Needed: the outside cover of a hub-motor wheel, 600 a year. It carries the second bearing and an encoder ring, and is the face that people see. Distances are outward from the tyre's middle.
- The rim ends at 18 mm, with a 108 mm bore, 120 mm outside, and six M3 threads on a 114 mm circle. The cover also holds the tyre on, in a recess of radius 63 mm.
- The bearing is 12 x 28 x 8 mm, from 17.5 to 25.5 mm, and takes 380 N. Its outer ring turns. A spring pushes it outward with 25 N. The fixed axle ends level with it, at 25.5 mm.
- The encoder ring is 42 mm outside, 35 mm inside, from 21 to 25 mm. A standing sensor beside it reaches 25 mm.
- A standing circuit board lies between radius 30 and 47 mm, with its face at 18 mm and solder joints above that.
- A 93 mm round label, 0.3 mm thick, goes on the outside. Nothing may pass 30.5 mm, label included.

Two things stand still inside this turning cover, a sensor and a circuit board, so it becomes a shallow dome. Its floor is at 27 mm in the middle, 2 mm beyond the sensor, and steps down to 23 mm near the edge, which leaves 5 mm over the board for solder joints. The outside is flat at 30.2 mm and takes the label.

The bearing pocket is 27.98 mm, a light press for a ring that turns against its load. A 24 mm recess, 1 mm deep, lies behind it. Only the outer ring touches the cover, and the axle's end runs free. The pocket's boss is 35 mm outside, so it also centres the encoder ring, with a step behind it at 25 mm.

Spigot and pocket are turned in one chucking from 6061-T6 aluminium, to keep wheel and encoder ring true. The flange, of radius 62.8 mm, stands 2.8 mm above the rim and retains the tyre. Its six M3 screws are countersunk, so nothing catches in passing.

CAD program (CadQuery, mm):

```python
"""Outer cover."""

import cadquery as cq

RIM_HALF = 18
OUTER_PILOT_R = 54
COVER_R, COVER_Z, SPIGOT_Z, SPIGOT_IN_R, SPIGOT_PLAY = 62.8, 21.5, 15, 50, 0.03
OUTER_SPIGOT_R = OUTER_PILOT_R - SPIGOT_PLAY
COVER_SCREWS = 6
COVER_SCREW_R = 57
COVER_SINK = 0.3
DOME_FOOT_R, DOME_TOP_R, DOME_Z = 52, 48.5, 30.2
DOME_ROOM = [(SPIGOT_IN_R, 19.5), (48.5, 23), (45, 27)]  # radius and floor of the steps inside; the middle one clears the Hall sensors' solder joints
OUTER_BEARING = (12, 17.1, 28, 8)
OUTER_BEARING_Z = 17.5
OUTER_BOSS_R = 17.5
BEARING_PRESS = 0.02
POCKET_R = (OUTER_BEARING[2] - BEARING_PRESS) / 2
TARGET_Z = 21
TARGET_T = 4
TARGET_SEAT_R = 19.5
LEAD_IN = 0.5
AXLE_TIP_Z = OUTER_BEARING_Z + OUTER_BEARING[3]
RELIEF_D, RELIEF_Z = 24, AXLE_TIP_Z + 1  # the outer cover touches its bearing's outer ring only
CLEAR = {2: 2.4, 2.5: 2.9, 3: 3.4, 4: 4.5, 6: 6.6}
SINK_D = {2: 4.48, 3: 6.72}  # ISO 10642


def half_section(corners):
    """The section of a round piece, from corners (radius, z); a third number chamfers that corner, or rounds it if negative."""
    points = [corner[:2] for corner in corners]
    section = cq.Sketch().polygon([*points, points[0]])
    for r, z, size in (corner for corner in corners if len(corner) == 3):
        section.reset().vertices(cq.selectors.NearestToPointSelector((r, z, 0)))
        section = section.chamfer(size) if size > 0 else section.fillet(-size)
    return section.reset()


def sunk_hole():
    """For an M3 countersunk screw, which lies a little below the face at z = 0."""
    mouth, bore = SINK_D[3] / 2 + COVER_SINK, CLEAR[3] / 2
    return (
        cq.Workplane("XZ")
        .polyline([(0, 0), (mouth, 0), (bore, bore - mouth), (bore, -6), (0, -6)])
        .close()
        .revolve(360, (0, 0, 0), (0, 1, 0))
    )


OUTER_COVER_FACE = [(0, DOME_Z), (DOME_TOP_R, DOME_Z, -2), (DOME_FOOT_R, COVER_Z, -2), (COVER_R, COVER_Z, -1)]

(wide_r, wide_z), (hall_r, hall_z), (deep_r, deep_z) = DOME_ROOM
hole = sunk_hole().val()
section = half_section([*OUTER_COVER_FACE, (COVER_R, RIM_HALF), (OUTER_SPIGOT_R, RIM_HALF), (OUTER_SPIGOT_R, SPIGOT_Z, LEAD_IN),
                        (wide_r, SPIGOT_Z), (wide_r, wide_z), (hall_r, wide_z), (hall_r, hall_z), (deep_r, hall_z), (deep_r, deep_z),
                        (TARGET_SEAT_R, deep_z), (TARGET_SEAT_R, TARGET_Z + TARGET_T), (OUTER_BOSS_R, TARGET_Z + TARGET_T), (OUTER_BOSS_R, OUTER_BEARING_Z),
                        (POCKET_R, OUTER_BEARING_Z, LEAD_IN), (POCKET_R, AXLE_TIP_Z), (RELIEF_D / 2, AXLE_TIP_Z), (RELIEF_D / 2, RELIEF_Z), (0, RELIEF_Z)])
cover = cq.Workplane("XZ").placeSketch(section).revolve(360, (0, 0, 0), (0, 1, 0))
holes = (
    cq.Workplane("XY", origin=(0, 0, COVER_Z))
    .polarArray(COVER_SCREW_R, 0, 360, COVER_SCREWS)
    .eachpoint(lambda loc: hole.moved(loc), useLocalCoordinates=True)
)
cover = cover.cut(holes)

result = cover
```
